An operator drives a robot by hand with a small wired pendant, and parks it on the side of the control cabinet when done. It should come off with one hand.

- Pendant: 64 × 122 × 24 mm, about 0.3 kg. Two magnets, 25 mm across and flush with its back, lie 60 mm apart on its long centre line.
- Cabinet side: upright 1.5 mm sheet with four M4 threads, 30 mm apart across and 45 mm apart in height. The space below them is free.
- A standing person must be able to read the keys from above and get fingers behind the pendant.
- Load: a careless 50 N pull at the lower end.
- Damp greenhouse air.
- One per robot, 50 a year.

The pendant brings its own magnets, so the holder only has to be a steel leaf at the right angle. It is DC01, laser-cut, with a single bend. At 3 mm it carries more of the magnets' flux than the cabinet's thin sheet would.

The upper leg, 70 mm high, lies flat on the cabinet and takes the four M4 screws. Below the knee the leaf leans out by 23 degrees for 122 mm, the pendant's length. That turns the keys up toward a standing person and leaves nearly 48 mm behind the lower end for fingers.

The leaf is 50 mm wide. This backs both 25 mm magnets fully, while the 64 mm pendant overhangs by 7 mm on each side to be gripped. A 50 N pull at the tip bends the knee by 6.1 N m; over 75 mm³ that is 81 MPa. It is tumbled and powder coated.

The part in FreeCAD (millimetres):

```python
"""Pendant holder. A steel leaf for the pendant's magnets; the origin is its knee."""

import math
import FreeCAD as App
import Part
from FreeCAD import Vector

X = Vector(1, 0, 0)
CLEAR = {3: 3.4, 4: 4.5, 5: 5.5, 6: 6.6, 8: 9.0, 10: 11.0}  # ISO 273 medium
STOUT = 3
PENDANT, PENDANT_Y, PENDANT_Z, PENDANT_LEAN = (64, 122, 24), 160, 425, 23
WIDTH = 50


def corners(w, h, x=0, y=0):
    return [(x + i * w / 2, y + j * h / 2) for i in (-1, 1) for j in (-1, 1)]


HOLDER_SCREWS = corners(30, 45, PENDANT_Y, PENDANT_Z + 38)
LEAN = math.radians(PENDANT_LEAN)
DOWN_HOLDER = Vector(math.sin(LEAN), 0, -math.cos(LEAN))

toe = DOWN_HOLDER * PENDANT[1]

# Section of the bent sheet: both bends share a centre, the inside radius is STOUT
r_in, r_out = STOUT, 2 * STOUT
centre = Vector(r_out, 0, r_out * math.tan(LEAN / 2))


def on_bend(r, angle):
    return centre - Vector(math.cos(angle), 0, math.sin(angle)) * r


across = Vector(math.cos(LEAN), 0, math.sin(LEAN)) * STOUT
top_near, top_far = Vector(0, 0, 70), Vector(STOUT, 0, 70)
toe_near, toe_far = toe, toe + across

section = Part.Wire([
    Part.LineSegment(top_near, on_bend(r_out, 0)).toShape(),
    Part.Arc(on_bend(r_out, 0), on_bend(r_out, LEAN / 2), on_bend(r_out, LEAN)).toShape(),
    Part.LineSegment(on_bend(r_out, LEAN), toe_near).toShape(),
    Part.LineSegment(toe_near, toe_far).toShape(),
    Part.LineSegment(toe_far, on_bend(r_in, LEAN)).toShape(),
    Part.Arc(on_bend(r_in, LEAN), on_bend(r_in, LEAN / 2), on_bend(r_in, 0)).toShape(),
    Part.LineSegment(on_bend(r_in, 0), top_far).toShape(),
    Part.LineSegment(top_far, top_near).toShape(),
])
section.translate(Vector(0, -WIDTH / 2, 0))
holder = Part.Face(section).extrude(Vector(0, WIDTH, 0))

for y, z in HOLDER_SCREWS:
    point = Vector(0, y - PENDANT_Y, z - PENDANT_Z)
    holder = holder.cut(Part.makeCylinder(CLEAR[4] / 2, STOUT, point, X))

result = holder
Part.show(result)
```
